Design the pinion that drives a probe carriage round a fixed toothed arc, 120 degrees to each side of the top; eighteen are needed a year. The arc has module 3 teeth, 212 to the circle, is 15 mm thick, and lies 345 mm from the pinion's axis. Taking z = 0 as 2 mm ahead of the arc's rear face, a rail with its edge 20 mm from the pinion's axis occupies z 21 to 33, and the carriage's plate begins at z 43. The gearbox's shaft comes through that plate: 14 mm in diameter, reaching to z = 0, with a 5 mm key, 36 mm long. At peak the shaft gives 49 N m. The pinion must be held along the shaft and come off for service. It runs in water spray, without regular greasing.

The centre distance leaves one answer: 345 × 2 / 3 − 212 = 18 teeth. Their tip diameter is 60 mm, which would foul the rail, so the toothed part is only 15 mm long and stays behind it. A 30 mm hub carries on past the rail with 5 mm to spare, to an overall length of 42, 1 mm short of the plate.

That long hub also gives the key its full length: 49 N m at 7 mm radius is 7 kN, over the 2 × 36 mm of key that stands out of the shaft, or about 100 MPa.

Peak tooth force is 49 / 0.027 = 1.8 kN. With 13 mm in mesh the root stress is about 150 MPa, and over the full swing, which passes 141 of the arc's teeth, every tooth works about eight times as often as the arc's. So I use 420 stainless, turned, hobbed, broached and hardened, with the bore ground afterwards.

An M5 set screw in the hub, 10 mm from its end, holds the pinion along the shaft.

The part in CadQuery (millimetres):

```python
"""Probe pinion."""

import math
import cadquery as cq

LEAD_IN = 0.5
ARC_M = 3
PINION_TEETH = 18
BACKLASH = 0.15
PINION_W = 15
PINION_HUB = 30
PINION_L = 42
PINION_BORE = 14
KEYWAY = (5, 2.3)


def gear(module, teeth):
    """20 degree involute teeth, 2.25 modules deep, one of them on +x."""
    pitch_r = module * teeth / 2
    base, root, tip = pitch_r * math.cos(math.radians(20)), pitch_r - 1.25 * module, pitch_r + module
    low = max(base, root)

    def roll(r):
        a = math.acos(min(base / r, 1))
        return math.tan(a) - a

    def at(k, side, r):
        half = (math.pi * module - 2 * BACKLASH) / (4 * pitch_r) + roll(pitch_r) - roll(r)
        angle = 2 * math.pi * k / teeth + side * half
        return r * math.cos(angle), r * math.sin(angle)

    outline = cq.Workplane("XY").moveTo(*at(0, -1, root))
    for k in range(teeth):
        if low > root:
            outline = outline.lineTo(*at(k, -1, low))
        outline = (
            outline.threePointArc(at(k, -1, (low + tip) / 2), at(k, -1, tip))
            .threePointArc(at(k, 0, tip), at(k, 1, tip))
            .threePointArc(at(k, 1, (low + tip) / 2), at(k, 1, low))
        )
        if low > root:
            outline = outline.lineTo(*at(k, 1, root))
        outline = outline.threePointArc(at(k + 0.5, 0, root), at(k + 1, -1, root))
    return outline.close()


hub = cq.Workplane("XY").circle(PINION_HUB / 2).extrude(PINION_L)
keyway = cq.Workplane("XY").box(
    PINION_BORE / 2 + KEYWAY[1], KEYWAY[0], PINION_L, centered=(False, True, False)
)
# M5 set screw, from the +y side into the bore
screw = cq.Workplane("XZ", origin=(0, 0, PINION_L - 10)).circle(5 / 2).extrude(-PINION_HUB)

result = (
    gear(ARC_M, PINION_TEETH)
    .extrude(PINION_W)
    .union(hub)
    .faces(">Z")
    .workplane(origin=(0, 0, PINION_L))
    .cskHole(PINION_BORE, PINION_BORE + 2 * LEAD_IN, 90)
    .cut(keyway)
    .cut(screw)
)
```
